We need a support between the chassis' belly plate and the bay floor, which lies 22 mm above it. Two go into each chassis, one near each end of the floor, so 300 a year, all alike.

A 100 kg column stands on that floor, and its worse-placed support can be left with 600 N, spread along its length.

Cables cross underneath. Measured from the support's middle, they need the belly plate free within 15 mm either side, up to 16 mm high, and again from 40 to 88 mm on both sides, up to 12 mm high. More leads pass outside 112 mm, so stay within that. The belly plate and the floor are both mild steel, and the space is dry.

The job is a 22 mm high wall with doors in it. I cut it from 4 mm S235 by laser, which makes all the openings in one pass, and it can be welded to the belly plate. It is 216 mm long, 4 mm short of the outer leads at each end.

Three gates are open at the bottom: 36 mm wide in the middle and 58 mm at each side, all 17 mm high with 3 mm corners. The side gates run from 35 to 93 mm, so the cables have 5 mm to spare. One height for all three clears the tallest leads.

A strip 5 mm high remains over each gate. With 600 N spread over 216 mm, the widest one bends with 2.8 x 58² / 12 = 780 N mm. On a 4 x 5 mm section that is 47 MPa, which is low for this steel. Legs 15 and 17 mm wide carry the load down.

The model, in CadQuery:

```python
"""Floor rib, drawn lying flat: x runs from its middle, and y is the height above the belly plate.

BELLY_TOP, FLOOR_TOP and RIB_GATE_TOP are heights above the ground."""

import cadquery as cq

BELLY_TOP = 52
FLOOR_TOP = 79
DECK_T = 5
BELLY_T = 4
FLOOR_UNDER = FLOOR_TOP - DECK_T
RIB_HALF = 108
RIB_GATE_TOP = 69
RIB_GATES = [(0, 36), (-64, 58), (64, 58)]  # middle and width

rib = cq.Workplane("XY").box(
    2 * RIB_HALF, FLOOR_UNDER - BELLY_TOP, BELLY_T, centered=(True, False, False)
)
for x, width in RIB_GATES:
    gate = (
        cq.Workplane("XY")
        .center(x, 0)
        .rect(width, 2 * (RIB_GATE_TOP - BELLY_TOP))
        .extrude(BELLY_T)
        .edges("|Z")
        .fillet(3)
    )
    rib = rib.cut(gate)

result = rib
```
